A mower's cutter motor hangs in a sealed plastic cup. This part carries the motor, closes the cup from below and gets rid of the motor's heat.
- Datum: the motor's axis, upright.
- Motor, above: 52 mm across, pilot 22 mm, four M4 threads on a 32 mm circle at 45°.
- Cup, above: 76 mm across, four screws of 3.5 mm on a 65 mm circle at 45°, over a soft heat-conducting gasket.
- Blade shield, below: covers everything outside a 104 mm opening; four 3.5 mm screws on a 116 mm circle at 0°. It leaves room for 136 mm across.
- A disc spinning at 3,400 rpm just below stirs the air.
- Loads: about 1 kg of motor, disc and shield; 0.33 N m; 15 W of heat.
- Wet clippings. 20,000 a year.

Heat decides this part. The cup is plastic and sealed, so the 15 W must leave through the plate. Aluminium 5052 conducts well and stands up to wet grass without a coating.

A disc 130 mm across uses nearly all the room on top of the shield. The draught reaches about 80 cm² of its underside through the shield's opening, and the rim outside the cup offers 87 cm² more on top. The motor's temperature still has to be measured.

The sheet is 2 mm thick. With no bends and only round holes, it is pierced and blanked in one progressive die, and it stays flat for the gasket. The centre hole is 22.1 mm and locates the motor's pilot. The M4 holes are 4.5 mm and the others 3.8 mm. The outer holes keep 5 mm of metal to the edge.

CAD program (FreeCAD, mm):

```python
"""Motor plate. It carries the motor, closes the cup and gives off the motor's heat."""

import math
import FreeCAD as App
import Part
from FreeCAD import Vector


def ring(radius, count, start=0, centre=(0, 0)):
    turns = [math.radians(start + 360 * k / count) for k in range(count)]
    return [(centre[0] + radius * math.cos(t), centre[1] + radius * math.sin(t)) for t in turns]


CLEAR_M = 3.8
CLEAR_L = 4.5
CUT_PILOT = 22
CUT_MOTOR_SCREWS, PLATE_SCREWS, SHIELD_SCREWS = ring(16, 4, 45), ring(32.5, 4, 45), ring(58, 4)
PLATE_D = 130
PLATE_THICK = 2
ORIGIN = (0, 0)
PLATE_HOLES = [(ORIGIN, CUT_PILOT + 0.1), *((p, CLEAR_L) for p in CUT_MOTOR_SCREWS), *((p, CLEAR_M) for p in PLATE_SCREWS)]
MOTOR_PLATE = (PLATE_D, PLATE_THICK, PLATE_HOLES + [(p, CLEAR_M) for p in SHIELD_SCREWS])


def pierced_disc(d, thick, holes):
    disc = Part.makeCylinder(d / 2, thick)
    drills = [Part.makeCylinder(size / 2, thick + 2, Vector(x, y, -1)) for (x, y), size in holes]
    return disc.cut(drills)


result = pierced_disc(*MOTOR_PLATE)
Part.show(result)
```
